Two of these a year form the long sides of a trough-shaped beam that carries a small robot's tower. The beam's base is a plywood strip 210 x 36 mm, and each piece is glued along one of its long edges; bolts, washers and a strap 21 mm wide must fit between the two. The beam rests on two pillars whose middles are 181 mm apart. M4 bolts hold the tower's walls against the outer faces, 62 mm to each side of the middle and 13 mm above the base. At each bolt a wooden block 16 mm long, glued to the base, fills the gap between the two pieces and takes the bolt's clamp. The tower weighs about 0.5 kg, and a stop button on it is pressed with 40 N, so each piece should take 22.5 N at mid-span.

This is a small beam in bending, which suits a straight strip of softwood with its grain along the length. It is sawn from a planed pine batten and drilled in a jig.

The section is 6 mm thick and 22 mm high. With 22.5 N in the middle of 181 mm, the moment is 22.5 × 181 / 4 = 1,018 N mm. The section's modulus is 6 × 22² / 6 = 484 mm³, so the stress is 2.1 MPa, which is low for pine even before the glued base helps.

Two strips of 6 mm leave 24 mm between them on the 36 mm base, enough for the 21 mm strap. The length matches the base at 210 mm. Two 4.5 mm holes, 62 mm from the middle and 13 mm up, pass the M4 bolts with 9 mm of wood above their centres.

The part in OpenSCAD (millimetres):

```openscad
// Beam rail, drawn lying on its side: x runs along it from the middle, y is the height above the beam's base, and z is the thickness.

$fn = 96;

SIDES = [-1, 1];  // left, right
THICK_PLY = 6;
CLEAR_M4 = 4.5;  // clearance hole
DECK_Z = 40;
BEAM_L = 210;
PILLAR_H = 42;
BEAM_Z = DECK_Z + PILLAR_H;
TROUGH_Z = BEAM_Z + THICK_PLY;
RAIL_T = 6;
RAIL_H = 22;
TOWER_BOLT_X = 62;
TOWER_BOLT_Z = 101;

module rail() {
    linear_extrude(RAIL_T)
        difference() {
            translate([-BEAM_L / 2, 0])
                square([BEAM_L, RAIL_H]);
            for (side = SIDES)
                translate([side * TOWER_BOLT_X, TOWER_BOLT_Z - TROUGH_Z])
                    circle(d = CLEAR_M4);
        }
}

rail();
```
